Design the cover of a small gear case that drives a robot vacuum's side brush at 140 rpm. Heights count from the motor's mounting face, distances from the output axis. The case's open edge lies at 14 mm; its outline is two arcs of 14.9 mm radius, 45 mm apart, joined by straight sides. Two steel pins of 2 mm stand at 15 and 30 mm and end at 14.9 mm; the gears on them end at 13.4 and 10.1 mm. The output wheel's face is at 13.2 mm, and from it a nylon shaft of 7 mm, tapering 0.6 degrees a side, passes out through the cover. Beyond lies the robot's floor plate, from 16 to 18 mm, with a 13 mm hole for the shaft. The bristle tips push sideways with up to 1.4 N, and hair and dust gather there; a felt washer on the brush, 7 x 14 x 3 mm, lies against the floor plate round the shaft to keep them out. 200,000 a year.

The cover has to close the case, steady two pins, set the gears' end play and carry the output shaft. One acetal moulding does all four, because acetal is a good plain bearing for a slow nylon shaft.

The plate is 2 mm thick and fills the space up to the floor plate. Around the shaft a collar of 12.6 mm enters the 13 mm hole and centres the drive. It ends flush with the floor plate at 18 mm, so the felt lies flat on both and covers the bore. The bore through it is 7.2 mm and tapers like the shaft, so the play stays at 0.2 mm along its 4.6 mm.

Two bosses reach in to 13.6 and 10.3 mm, and a raised ring round the bore to 13.4 mm. Each stays 0.2 mm clear of its gear. The pin seats are 1.97 mm, a light press that also holds the cover on, and they are blind, with 1 mm of plastic outside. Chamfers lead the pins in. The gate is on the rim, which touches nothing.

CAD program (FreeCAD, mm):

```python
"""Brush cover."""

import math
import FreeCAD as App
import Part
from FreeCAD import Vector

WALL = 2
DRAFT = 0.6
LEAD_IN = 0.4                                         # chamfer at the mouth of a bore
SHIFT = 0.3
PINION = 12
FIRST = (0.5, 48)
PIN_FOOT = 0.9
BRUSH_DEPTH, BRUSH_PIN, BRUSH_PIN_L = 14, 2, 14


def centres(gear, mate=PINION):
    return gear[0] * (gear[1] + mate) / 2


def tip_r(gear, shift=-SHIFT):
    return gear[0] * (gear[1] / 2 + 1 + shift)


BRUSH_AXES = [(k * centres(FIRST), 0) for k in range(4)]


def hull(a, b, r):
    """The outline that a band takes round two circles of radius r, with b on the +x side of a."""
    (ax, ay), (bx, by) = a, b
    a_top, a_end, a_low = Vector(ax, ay + r, 0), Vector(ax - r, ay, 0), Vector(ax, ay - r, 0)
    b_low, b_end, b_top = Vector(bx, by - r, 0), Vector(bx + r, by, 0), Vector(bx, by + r, 0)
    return Part.Wire([
        Part.Arc(a_top, a_end, a_low).toShape(),
        Part.LineSegment(a_low, b_low).toShape(),
        Part.Arc(b_low, b_end, b_top).toShape(),
        Part.LineSegment(b_top, a_top).toShape(),
    ])


def plate(outline, start, end):
    """A straight extrusion."""
    face = Part.Face(outline)
    face.translate(Vector(0, 0, start))
    return face.extrude(Vector(0, 0, end - start))


def disc(d, start, end, at=(0, 0)):
    return Part.makeCylinder(d / 2, end - start, Vector(*at, start))


def draw(d, start, end, at=(0, 0)):
    """A moulded boss or pocket: a disc, full size at start, extruded to end and narrowing by the draft."""
    height = abs(end - start)
    way = 1 if end > start else -1
    return Part.makeCone(d / 2, d / 2 - height * math.tan(math.radians(DRAFT)), height,
                         Vector(*at, start), Vector(0, 0, way))


def mouth(d, at, face):
    """The cone that chamfers a bore of size d, which is entered along +z from the face."""
    return Part.makeCone(d / 2 + LEAD_IN, d / 2 - 0.1, LEAD_IN + 0.1, Vector(*at, face))


BRUSH_PLANE, BRUSH_RISE, BRUSH_FACE = 4, 3.3, 2.6     # first gear plane, step to the next, tooth width

cover = plate(hull(BRUSH_AXES[0], BRUSH_AXES[3], tip_r(FIRST) + 0.5 + WALL), BRUSH_DEPTH, BRUSH_DEPTH + WALL)
bosses = [
    disc(12.6, BRUSH_DEPTH + WALL, BRUSH_DEPTH + 2 * WALL),                                      # pilots in the chassis
    disc(10, BRUSH_DEPTH - 0.6, BRUSH_DEPTH),
]
cuts = []
for k, axis in enumerate(BRUSH_AXES[2:0:-1], 1):
    face = BRUSH_PLANE + k * BRUSH_RISE + BRUSH_FACE + 0.4
    bosses.append(draw(2.2 * BRUSH_PIN, BRUSH_DEPTH, face, axis))
    cuts.append(mouth(BRUSH_PIN, axis, face))
    cuts.append(disc(BRUSH_PIN - 0.03, 0, PIN_FOOT + BRUSH_PIN_L + 0.1, axis))
cuts.append(draw(7.2, BRUSH_DEPTH - 0.6, BRUSH_DEPTH + 2 * WALL))                                # the output's plain bush

cover = cover.multiFuse(bosses).removeSplitter()
for tool in cuts:
    cover = cover.cut(tool)

result = cover.removeSplitter()
Part.show(result)
```
